Design the left side of a shallow drawer that hangs on a fixed runner at each side. Measure back from its front end, and up or down from mid-height of the drawer front, which is 75 mm high.

The drawer is 222 wide inside, and the case wall stands 15 outside that. The runner is 9.5 high, centred 15.5 up, and its face stands 7.3 off the case wall.

The front has a tongue 4.5 thick, 7.5 to 12 back, reaching 4 into the side over its full height. The drawer's back, 12 thick and centred 288 back, reaches 3 in. A bottom 4 thick, centred 28 down, reaches 4.5 in. The case's back is 304 away and stops the drawer, which may be slammed.

Open and full, it bears on the runner with 23 N. 300 a year.

Two grooves have to pass in one thin board, so they sit at different heights. The side is oak, 12 thick, which leaves 3 mm to the case wall. Outside, the runner's groove is 10 high and 5 deep, with 0.5 mm of play in height and 0.7 at its floor. Inside, the bottom's groove is 4.5 high and 5 deep. Either way 7 mm of wood remains.

At 72 high, the side hides behind the front. It is 304 long, so its tail runs past the drawer's back and meets the case first. A slam then goes along the side and not into the front's joint.

The front's tongue drops into a slot 4.7 wide with 7.4 mm of wood ahead of it. Where slot and runner groove cross, 2.8 mm remains, the thinnest spot. The drawer's back sits in a dado 3 deep.

The board is routed on both faces and waxed, because it slides.

The part in FreeCAD (millimetres):

```python
"""Left side. Lies on its inner face, its front end on x = 0 and its tail toward -x; +y is up, from mid-height."""

import FreeCAD as App
import Part
from FreeCAD import Vector

FIT = 0.2  # room for glue in mortises and housings
PLAY = 0.5  # room of what slides or swings
BACK_T = 12
BEARER_L = 320
HOUSING = 4  # the bearers, boards inside the case that carry runners, are let this deep into the case's back
RUNNER_H, RUNNER_Z = 9.5, -28
FRONT_Z = -43.5
FRONT_LIP = 12
FRONT_T = 24
BOX_H = 72
BOX_T = 12
SIDE_GROOVE = 5
BOX_TAIL, DADO = 10, 3
BOTTOM_T, BOTTOM_Z, BOTTOM_GROOVE = 4, -28, 5
LOCK_T, LOCK_L = 4.5, 4  # a tongue at each end of the front locks into the side
BACK_Y = (BEARER_L + BACK_T) / 2 - HOUSING
BOX_FROM = FRONT_LIP - BEARER_L / 2
BOX_L = BACK_Y - BACK_T / 2 - BOX_FROM  # a shut drawer's sides stop against the case's back
REBATE_D = FRONT_T - FRONT_LIP
DRAWER_BACK_AT = BOX_L - BOX_TAIL - BOX_T / 2  # from the sides' front ends
rear = -1

side = Part.makeBox(BOX_L, BOX_H, BOX_T, Vector(rear * BOX_L, -BOX_H / 2, 0))
runner_groove = Part.makeBox(
    BOX_L,
    RUNNER_H + PLAY,
    SIDE_GROOVE,
    Vector(rear * BOX_L, RUNNER_Z - FRONT_Z - (RUNNER_H + PLAY) / 2, BOX_T - SIDE_GROOVE),
)
bottom_groove = Part.makeBox(
    BOX_L,
    BOTTOM_T + PLAY,
    BOTTOM_GROOVE,
    Vector(rear * BOX_L, BOTTOM_Z - (BOTTOM_T + PLAY) / 2, 0),
)
back_dado = Part.makeBox(
    BOX_T + FIT,
    BOX_H,
    DADO,
    Vector(rear * DRAWER_BACK_AT - (BOX_T + FIT) / 2, -BOX_H / 2, 0),
)
lock_dado = Part.makeBox(
    LOCK_T + FIT,
    BOX_H,
    LOCK_L + FIT,
    Vector(rear * (REBATE_D - LOCK_T / 2) - (LOCK_T + FIT) / 2, -BOX_H / 2, 0),
)

result = side.cut(runner_groove).cut(bottom_groove).cut(back_dado).cut(lock_dado).removeSplitter()
Part.show(result)
```
